A 168 × 104 mm window in the side of a bag clip closer's frame must be closed, and what closes it also carries the 0.48 kg mains power supply, which reaches in through the window. From the window's centre, the supply's four M3 threads, only 2.5 mm deep, lie at ±58.5 mm along and ±38.5 mm up, and the frame's M4 threads at ±89 and ±55 mm. The frame ends 99 mm in front of the centre and 65 mm below it. Fingers must not reach live parts, the surface is wiped clean, and 150 a year are needed.

A flat sheet does both jobs. It measures 192 × 124 mm, so it laps the frame by 12 mm at the ends and 10 mm above and below, and stays 3 mm inside the frame's front and lower edges.

I cut it by laser from 304 stainless steel and passivate it; it can be wiped without paint to chip. It needs no bends, since the frame behind keeps its border flat.

The supply's shallow threads set the thickness. Through 2 mm of sheet, a stock M3 × 4 screw enters them by 2 mm and stops short of the bottom. In 1.5 mm sheet it would reach the full 2.5 mm and could bottom before it clamps.

The holes are plain clearance holes, 3.4 mm for the supply and 4.5 mm for the frame. The supply is fitted to the cover on the bench, and the two go on together. The corners are rounded to 6 mm for the hands.

The part in FreeCAD (millimetres):

```python
"""Right cover. The window's centre is at (138, 65); x runs to the rear, y up, and z = 0 lies on the frame."""

import FreeCAD as App
import Part
from FreeCAD import Vector

CLEAR = {3: 3.4, 4: 4.5, 5: 5.5, 6: 6.6, 10: 11}
HATCH, HATCH_SIZE, HATCH_T = (138, 65), (168, 104), 2
HATCH_SCREWS = [(HATCH[0] + a * 89, HATCH[1] + b * 55) for a in (-1, 1) for b in (-1, 1)]
SUPPLY_SCREWS = [(a * 58.5, b * 38.5) for a in (-1, 1) for b in (-1, 1)]

screws = SUPPLY_SCREWS
m = 3

length, width = HATCH_SIZE[0] + 24, HATCH_SIZE[1] + 20
cover = Part.makeBox(length, width, HATCH_T, Vector(HATCH[0] - length / 2, HATCH[1] - width / 2, 0))
cover = cover.makeFillet(6, [e for e in cover.Edges if e.BoundBox.ZLength > HATCH_T / 2])

holes = [
    Part.makeCylinder(CLEAR[m] / 2, HATCH_T + 2, Vector(HATCH[0] + x, HATCH[1] + y, -1))
    for x, y in screws
]
holes += [Part.makeCylinder(CLEAR[4] / 2, HATCH_T + 2, Vector(x, y, -1)) for x, y in HATCH_SCREWS]
cover = cover.cut(holes)

result = cover
Part.show(result)
```
